A pool cleaner's hose joint rocks on a hollow drum, made in two halves. This is the upper half; the owner watches the dirt pass through it. Heights are from the rocking axis, which lies along x.

- Lower half: joins at z = 0. Its outline there is 51 mm by 68 mm (x), with a lip 1.2 mm high standing 1.13 mm inside the skin. The joint must be watertight.
- Bearings: 8.4 mm bores along x, from the drum's ends to x = ±39.4.
- Above: a washer of 42.4 mm with a 34 mm hole, its underside at z = 12.4.
- A collar of 47.4 mm outside and about 43.2 mm inside reaches down to z = 7.1. It has two slots, front and rear, 20 mm wide, from z = 9.75 to 12.3, by which it is held.
- The hose may pull the collar upward with 60 N.
- Chlorinated or salt water, sun.
- 20,000 a year.

Seeing the dirt calls for a clear plastic, and the 60 N pull and the snapped collar call for a tough one, so this is polycarbonate from a polished mould. The grade must be UV-stabilised, since the sun yellows a plain one.

The shell is a 2.2 mm wall round a 51 mm barrel. Its top is waisted to a flat at z = 7 to make room for the collar, and a 43 mm neck rises from there to 12.4 with a 34 mm hole.

Two barbs on the neck, 18 mm wide and 0.8 mm high, enter the collar's slots. Their tops slope so the collar snaps on, and their undersides are flat so it stays. About 0.7 mm of each bears, so 60 N over 26 mm2 is 2.3 MPa. Flat slides free those undersides.

Half of each 8 mm trunnion is moulded on. An upward pull goes from the barbs through this half into the bearings, and doesn't load the joint. A step half the wall deep locates the lower half for ultrasonic welding. Flat faces alone would give the melt no place to start, and such a weld couldn't be relied on to be watertight. So a ridge runs all round the step's roof at z = 1.2, 0.5 mm high with a 60 degree point, and melts onto the lower half's lip. Its section of 0.16 mm2 spreads over the 1.07 mm lip as a film of 0.15 mm at most. The outer rims therefore don't meet before the film has closed the joint, and the trunnions, then up to 8.15 mm high, stay free in their 8.4 mm bores.

The model, in FreeCAD:

```python
"""Drum top."""

import math
import FreeCAD as App
import Part
from FreeCAD import Vector

DRAFT = 0.6
SLOPE = math.tan(math.radians(DRAFT))
DRUM_R, DRUM_HALF, DRUM_WALL, DRUM_FLAT, TRUNNION_D, TRUNNION_X = 25.5, 34, 2.2, 7, 8, 39
NECK_D, NECK_TOP, BORE_D = 43, 12.4, 34
COLLAR_D = 47.4
BARB_Z = 10
BARB_HALF = 9
COLLAR_BARB = 0.8
WELD_STEP = 1.2
WELD_RIDGE = 0.5

ORIGIN, X_AXIS, Z_AXIS = Vector(0, 0, 0), Vector(1, 0, 0), Vector(0, 0, 1)


def polar(r, degrees, about=(0, 0)):
    return (about[0] + r * math.cos(math.radians(degrees)), about[1] + r * math.sin(math.radians(degrees)))


def outline(points, z=0):
    """A closed wire at height z through corners (x, y); an entry [(x, y)] is a point on an arc between its neighbours."""
    edges, count = [], len(points)
    for k, a in enumerate(points):
        if not isinstance(a, list):
            b = points[(k + 1) % count]
            if isinstance(b, list):
                c = points[(k + 2) % count]
                curve = Part.Arc(Vector(*a, z), Vector(*b[0], z), Vector(*c, z))
            else:
                curve = Part.LineSegment(Vector(*a, z), Vector(*b, z))
            edges.append(curve.toShape())
    return Part.Wire(edges)


def peg(d, start, end):
    """A round boss or cored hole, d across at start, that narrows by its draft toward end."""
    height = end - start
    return Part.makeCone(d / 2, d / 2 - SLOPE * height, height, Vector(0, 0, start))


def drum_body(t=0.0):
    """A barrel with domed ends, waisted on top between two round cheeks; t is the depth inside its skin."""
    r, end, edge = DRUM_R - t, DRUM_HALF - t, 3.5 - t
    corner = (end - 1 - edge, r - edge)
    half = [(corner[0], r), [polar(edge, 45, corner)], polar(edge, 4, corner), [(end - 0.25, r / 2)], (end, 0)]
    other = [[(-p[0][0], p[0][1])] if isinstance(p, list) else (-p[0], p[1]) for p in reversed(half)]
    drum = Part.Face(outline(other + half)).revolve(ORIGIN, X_AXIS, 360)

    reach = DRUM_R + 4
    low, high = COLLAR_D / 2 + 0.5 + t, COLLAR_D / 2 + 3.2 + t
    corners = [(low, DRUM_FLAT - t), (high, DRUM_R + 1), (-high, DRUM_R + 1), (-low, DRUM_FLAT - t)]
    points = [Vector(x, -reach, z) for x, z in corners]
    waist = Part.Face(Part.makePolygon(points + points[:1])).extrude(Vector(0, 2 * reach, 0))
    return drum.cut(waist).removeSplitter()


def trunnions():
    r = TRUNNION_D / 2
    profile = outline([(DRUM_HALF - 1, 0), (DRUM_HALF - 1, r), (TRUNNION_X - 0.6, r), (TRUNNION_X, r - 0.5), (TRUNNION_X, 0)])
    trunnion = Part.Face(profile).revolve(ORIGIN, X_AXIS, 360)
    return [trunnion, trunnion.mirror(ORIGIN, X_AXIS)]


def slab(z0, z1):
    return Part.makeBox(100, 100, z1 - z0, Vector(-50, -50, z0))


def seam(t, z):
    """The drum's outline at the rocking axis, t inside its skin, drawn at height z."""
    corner, end = (DRUM_HALF - 4.5, DRUM_R - 3.5), DRUM_HALF - t
    (a, b), (c, d), (e, f) = (polar(3.5 - t, turn, corner) for turn in (4, 45, 90))
    points = [p for s in (1, -1) for p in ((s * a, s * b), [(s * c, s * d)], (s * e, s * f), (-s * e, s * f), [(-s * c, s * d)], (-s * a, s * b), [(-s * end, 0)])]
    return outline(points, z)


def weld_ridge():
    """A ridge of 60 degrees under the middle of the step's roof. It is rooted 0.1 deep in the wall, and its point is 0.04 wide."""
    tip, root, middle = WELD_STEP - WELD_RIDGE, WELD_STEP + 0.1, 0.75 * DRUM_WALL
    half = 0.02 + (root - tip) * math.tan(math.radians(30))
    outer, inner = (Part.makeLoft([seam(middle - s * 0.02, tip), seam(middle - s * half, root)], True, True) for s in (1, -1))
    return outer.cut(inner)


r = NECK_D / 2
section = [(r - 1, BARB_Z), (r + COLLAR_BARB, BARB_Z), (r + COLLAR_BARB, BARB_Z + 0.4), (r - 0.3, BARB_Z + 2), (r - 1, BARB_Z + 2), (r - 1, BARB_Z)]
barb = Part.Face(Part.makePolygon([Vector(x, 0, z) for x, z in section])).revolve(ORIGIN, Z_AXIS, 360)

top = drum_body().multiFuse(trunnions()).removeSplitter()
# The neck, with a barb in front and one behind for the collar
top = top.fuse(peg(NECK_D, DRUM_FLAT, NECK_TOP)).removeSplitter()
barbs = barb.common(Part.makeBox(2 * BARB_HALF, 2 * NECK_D, NECK_TOP, Vector(-BARB_HALF, -NECK_D, 0)))
top = top.fuse(barbs).removeSplitter()
for hollow in (drum_body(DRUM_WALL), peg(NECK_D - 2 * DRUM_WALL, DRUM_FLAT - 3, NECK_TOP - DRUM_WALL), peg(BORE_D, 0, NECK_TOP + 1)):
    top = top.cut(hollow)
top = top.common(slab(0, 50)).removeSplitter()
# A step that locates the halves for welding
top = top.cut(drum_body(DRUM_WALL / 2).common(slab(-1, WELD_STEP)))
# The ridge that melts onto the lower half's lip
top = top.fuse(weld_ridge()).removeSplitter()

result = top
Part.show(result)
```
